Under each rotor of a spraying drone hangs an atomiser. We need the piece that holds it to the arm, a carbon tube of 50 mm outside diameter. The datum is the tube's axis, directly under the rotor.

- The atomiser's hanger plate bolts up against a flat face 46 mm below the axis, with two M4 screws 18 mm either way along the arm.
- The atomiser's lead, in a 6.5 mm sleeve, rises on the centre line into an 8.5 mm hole in the tube.
- The tube has 3 mm pin holes on both sides at axis height, 11 mm either way along the arm, to fix the angle.
- Other clamps on the tube begin 24 mm either way; a controller is 36.5 mm above the axis.
- Load: the atomiser may strike crops with 30 N, from any side, 185 mm below the axis.
- Wet with pesticide. 2,400 a year.

A carbon tube should not be squeezed at points, so I grip it all round with a split ring, 47 mm long, bored 50.1 mm. The profile is the same along its whole length: I extrude it closed in 6061-T6 with 1 mm of stock in the bore, saw it, bore it, then slit it on the mill. It is anodised last, because wet carbon eats bare aluminium.

The usual slit through the middle would cut the hanger's face and the lead's hole in two. I put it 7 mm to one side. A 14 mm wide foot stays whole, with the flat face, an 8.5 mm hole for the lead and both hanger threads. A separate 5 mm jaw is drawn to it by two M4 screws, which pass the lead's hole on either side.

A sideways knock makes 30 N × 185 mm = 5.6 N m about the tube. Four spring pins at a radius of 25 mm would hold that with 56 N each, even if the grip slipped. About the edge of the foot's flat it also pulls each hanger screw with 30 × 139 / (2 × 6) = 350 N.

CAD program (build123d, mm):

```python
"""Hanger clamp. The tube's axis is z, y points up, and the origin is under the rotor.

In the constants' names, X is along the tube and Z is height.
"""

from collections import namedtuple
from build123d import *

TUBE_BORE = 46
SPRING_PIN_D = 3
CLAMP_BORE = 50.1
SLIT = 2
JAW_Z = -40
HANG_CLAMP_L, HANG_CLAMP_D, HANG_Z, HANG_JAW = 47, 58, -46, 7
HANG_CROSS_X, HANG_CROSS_Z, HANG_SCREW_X, HANG_PIN_X = 10, -34, 18, 11
LINER_HOLE = 8.5
PITCH = {3: 0.5, 4: 0.7, 5: 0.8, 6: 1, 8: 1.25, 10: 1.5, 12: 1.75}
CLEAR = {3: 3.4, 4: 4.5, 5: 5.5, 6: 6.6, 10: 11}
UP = (0, 0, 1)
SIDES = (1, -1)
Drilled = namedtuple("Drilled", "at along d depth kind blind sink pitch", defaults=("plain", False, None, None))


def core_size(hole):
    return round(hole.d - (hole.pitch or PITCH[hole.d]), 1) if hole.kind == "tapped" else hole.d


def drilled_depth(hole):
    return hole.depth + (2 * (hole.pitch or PITCH[hole.d]) if hole.kind == "tapped" and hole.blind else 0)


def drill(holes):
    """Cuts the holes into the part being built."""
    for hole in holes:
        r, core, deep = hole.d / 2, core_size(hole) / 2, drilled_depth(hole)
        mouth = [(hole.sink / 2, -0.5), (hole.sink / 2, 0), (r, hole.sink / 2 - r)] if hole.sink else [(r, -0.5)]
        tip = [(core, hole.depth), (core, deep)] if deep > hole.depth else []
        point = 0.6 * core if hole.blind and hole.kind != "flat" else 0
        add(turned([(0, -0.5), *mouth, (r, hole.depth), *tip, (0, deep + point)]).moved(Plane(hole.at, z_dir=hole.along).location), mode=Mode.SUBTRACT)


def turned(outline):
    """The solid that an outline of (radius, z) sweeps about z."""
    with BuildPart() as part:
        with BuildSketch(Plane.XZ):
            Polygon(*outline, align=None)
        revolve(axis=Axis.Z)
    return part.part


def extruded(section, start, end):
    """Adds the section from z = start to end to the part being built."""
    extrude(section.moved(Pos(0, 0, start)), amount=end - start, dir=UP)


HANG_FACE = HANG_JAW + SLIT + 5


def hanger_clamp_section():
    with BuildSketch() as section:
        Circle(HANG_CLAMP_D / 2)
        with Locations((-HANG_JAW, HANG_Z)):
            RectangleRounded(2 * HANG_JAW, 26, 1, align=(Align.MIN, Align.MIN))
        with Locations((0, JAW_Z)):
            RectangleRounded(HANG_FACE, 20, 1, align=(Align.MIN, Align.MIN))
        Circle(CLAMP_BORE / 2, mode=Mode.SUBTRACT)
    return section.sketch


HANGER_CLAMP_HOLES = [Drilled((0, HANG_Z, 0), (0, 1, 0), LINER_HOLE, -HANG_Z - TUBE_BORE / 2), *(hole for side in SIDES for hole in (
    Drilled((HANG_FACE, HANG_CROSS_Z, side * HANG_CROSS_X), (-1, 0, 0), CLEAR[4], HANG_FACE - HANG_JAW - SLIT + 0.1),
    Drilled((-HANG_JAW, HANG_CROSS_Z, side * HANG_CROSS_X), (1, 0, 0), 4, 2 * HANG_JAW + 0.1, "tapped"),
    Drilled((0, HANG_Z, side * HANG_SCREW_X), (0, 1, 0), 4, 10, "tapped", True),
    *(Drilled((way * HANG_CLAMP_D / 2, 0, side * HANG_PIN_X), (-way, 0, 0), SPRING_PIN_D, 6) for way in SIDES)))]

with BuildPart() as clamp:
    extruded(hanger_clamp_section(), -HANG_CLAMP_L / 2, HANG_CLAMP_L / 2)
    with Locations((HANG_JAW, 0, 0)):
        Box(SLIT, -HANG_Z, HANG_CLAMP_L, align=(Align.MIN, Align.MAX, Align.CENTER), mode=Mode.SUBTRACT)
    drill(HANGER_CLAMP_HOLES)

result = clamp.part
```
